In a centrifugal blower, air that has left the wheel must go out through the outlet and not round again. This part divides the two streams. The wheel is 328 mm in diameter; measure from its axis, with x towards the outlet's far wall and y up. The housing's flat steel sides are 390 mm apart. Its curved steel wall ends in an upright face at x = -44, from y = -186 down to the outlet at y = -232. The outlet's far wall is at x = 296. The gap to the wheel should be 15 to 35 mm: less makes it whine, more lets air slip past. The wheel's rim moves at 14 m/s. It is needed 300 times a year.

A single folded strip, 390 mm wide, spans the housing and is welded to both sides. I make it from 1.52 mm galvanised steel, which welds to its neighbours.

It starts with a 40 mm leg lying against the upright face, for spot welds. From there it runs level at y = -186, 22 mm below the wheel, and rises through a gentle 200 mm radius to the nose at x = 100. At its closest it clears the wheel by 18 mm.

The nose is rounded, with 4 mm inside radius, because the stream splits there and a raw sheet edge would face it. Beyond the nose the sheet turns down 25 mm, which stiffens the free edge along its whole width.

Laser and brake are enough at this number.

CAD program (CadQuery, mm):

```python
"""Cut-off."""

import cadquery as cq

T_FRAME = 1.52
SCROLL_W = 390
THROAT = 186
OUTLET_BACK = 44
CUTOFF_KNEE, CUTOFF_NOSE, CUTOFF_HEEL = (38, -THROAT, 200), (100, -153, 4), 40


def folded(t, width, *corners):
    """A folded strip. Its corners (x, y, inside radius if not t) lie on its right-hand face."""
    right = [cq.Vector(*c[:2]) for c in corners]
    legs = [(b - a).normalized() for a, b in zip(right, right[1:])]
    left = [
        p + cq.Vector(0, 0, t).cross(u + v) * (1 / (1 + u.dot(v)))
        for p, u, v in zip(right, legs[:1] + legs, legs + legs[-1:])
    ]
    outline = [(p.x, p.y) for p in right + left[::-1]]
    strip = cq.Workplane("XY").workplane(offset=-width / 2).polyline(outline).close().extrude(width)
    for k in range(1, len(legs)):
        radius = (*corners[k], t)[2]
        inner, outer = (left, right) if legs[k - 1].cross(legs[k]).z > 0 else (right, left)
        strip = strip.edges(cq.selectors.NearestToPointSelector(inner[k].toTuple())).fillet(radius)
        strip = strip.edges(cq.selectors.NearestToPointSelector(outer[k].toTuple())).fillet(radius + t)
    return strip


result = folded(
    T_FRAME,
    SCROLL_W,
    (CUTOFF_NOSE[0], CUTOFF_NOSE[1] - 25),
    CUTOFF_NOSE,
    CUTOFF_KNEE,
    (-OUTLET_BACK, -THROAT),
    (-OUTLET_BACK, -THROAT - CUTOFF_HEEL),
)
```
